- Needed: 300 a year, for the hips of an indoor walking robot.
- It holds a servo down by its lugs and joins the hip box to the frame's top plate.
- Datum: the servo's vertical shaft; x outward along the leg, z = 0 on the lugs' upper faces; mm.
- Servo case 27.8 × 12.3, from x −20.9 to 6.9, rising through this part; lugs 5.5 long at both ends.
- Side plates, 4 thick, centred at y ±8.5, top edges at z 0, with keys 8 × 2 and 1.4 high, flush with their inner faces, at x −7.5. Nuts in them at x 4 and −24.
- Frame's top plate: underside at z 5, from x −21 inward, with a notch 10.4 wide whose inner end is at x −25.5.
- A fork arm sweeps over it at z 10.
- Load: 18 N inward along the leg into the top plate.

The lugs and the frame's top plate lie 5 mm apart in height, and this one piece has to meet both. A 3 mm plate bears on the lugs. Its tail rises to 5 mm, where it lies flat under the top plate, so one pair of screws clamps top, tail and side plates together.

A tongue 10 mm wide stands 2 mm above the tail. It enters the top plate's notch with 0.2 mm of play on each side and at its end, which places the arm; after that play it also takes the 18 N push.

The window for the servo is 28 × 12.5 mm, with relieved corners so that the square case goes in. Strips of 4.25 mm remain at the sides, enough for the M2 holes, and pockets below take the side plates' keys. The front screws' heads stand on the 3 mm plate, well under the fork arm.

I print it in PETG, flat, with the tail up; nothing needs support.

The model, in CadQuery:

```python
"""Hip cap. The lugs' upper faces lie at z = 7 here, so heights are 7 more than in the brief; x and y are the same."""

import cadquery as cq

PLATE = 3
WALL = 4
FIT = 0.2
RELIEF_D = 1
M2_CLEAR = 2.2
LUG_Z = 7
CAP_Z = LUG_Z + PLATE
BOX_W, BOX_END, BOX_R, BOX_EDGE = 21, 13, 4, 0.8
BOLT_Y = (BOX_W - WALL) / 2
LEAD_IN = 0.3
KEY_L, KEY_T, KEY_H = 8, 2, 1.4  # keys on the side plates' edges locate them in top and bottom
SERVO_L, SERVO_W, SHAFT_IN = 27.8, 12.3, 6.9
SERVO_X = SHAFT_IN - SERVO_L / 2
HIP_TAIL = -28
HIP_WINDOW = -7.5
TAIL_EDGE = 1
HIP_NOSE_BOLT = 4
HIP_LOBE_BOLT = -24
RAMP_SIDE, RAMP_MIDDLE, TONGUE_Z = -19, -22, 14  # where the cap's tail starts to rise, and its tongue in the top's notch
ROOF_Z = 12
LOBE_NOTCH = -25.5
LOBE_NOTCH_W = 10.4
SIDES = (-1, 1)


def relieved(length, width, height):
    """A cutter for a rectangular opening whose corners are relieved, so that a square piece seats in it."""
    return (
        cq.Workplane("XY")
        .rect(length, width)
        .extrude(height)
        .rarray(length, width, 2, 2)
        .circle(RELIEF_D / 2)
        .extrude(height)
    )


def keyway(x):
    """Blind pocket for those keys on both sides, open into the servo's window."""
    return cq.Workplane("XY", origin=(x, 0, LUG_Z)).box(
        KEY_L + FIT, BOX_W - 2 * WALL + 2 * KEY_T + FIT, KEY_H + FIT, centered=(True, True, False)
    )


rise = ROOF_Z - CAP_Z
cap = (
    cq.Workplane("XY", origin=((HIP_TAIL + BOX_END) / 2, 0, LUG_Z))
    .rect(BOX_END - HIP_TAIL, BOX_W)
    .extrude(PLATE)
    .edges("|Z and >X")
    .fillet(BOX_R)
    .faces(">Z")
    .edges("not <X")
    .chamfer(BOX_EDGE)
)

# the tail rises to the frame's top
tail = (
    cq.Workplane("XZ")
    .polyline([
        (HIP_TAIL, CAP_Z - BOX_EDGE),
        (RAMP_SIDE + BOX_EDGE, CAP_Z - BOX_EDGE),
        (RAMP_SIDE - rise, ROOF_Z),
        (HIP_TAIL, ROOF_Z),
    ])
    .close()
    .extrude(BOX_W / 2, both=True)
)
middle = (
    cq.Workplane("XZ")
    .polyline([(RAMP_MIDDLE, CAP_Z), (0, CAP_Z), (0, ROOF_Z), (RAMP_MIDDLE - rise, ROOF_Z)])
    .close()
    .extrude((SERVO_W + FIT) / 2, both=True)
)

# the tongue locates it in the top
back = LOBE_NOTCH + FIT
tongue = (
    cq.Workplane("XZ")
    .polyline([
        (back, CAP_Z),
        (RAMP_MIDDLE, CAP_Z),
        (RAMP_MIDDLE - rise, TONGUE_Z),
        (back + LEAD_IN, TONGUE_Z),
        (back, TONGUE_Z - LEAD_IN),
    ])
    .close()
    .extrude(LOBE_NOTCH_W / 2 - FIT, both=True)
)
cap = cap.union(tail).cut(middle).union(tongue)
cap = cap.edges("|Z and <X").chamfer(TAIL_EDGE)

window = relieved(SERVO_L + FIT, SERVO_W + FIT, ROOF_Z - LUG_Z).translate((SERVO_X, 0, LUG_Z))
bolts = (
    cq.Workplane("XY", origin=(0, 0, LUG_Z))
    .pushPoints([(x, s * BOLT_Y) for x in (HIP_NOSE_BOLT, HIP_LOBE_BOLT) for s in SIDES])
    .circle(M2_CLEAR / 2)
    .extrude(ROOF_Z - LUG_Z)
)

result = cap.cut(window).cut(bolts).cut(keyway(HIP_WINDOW))
```
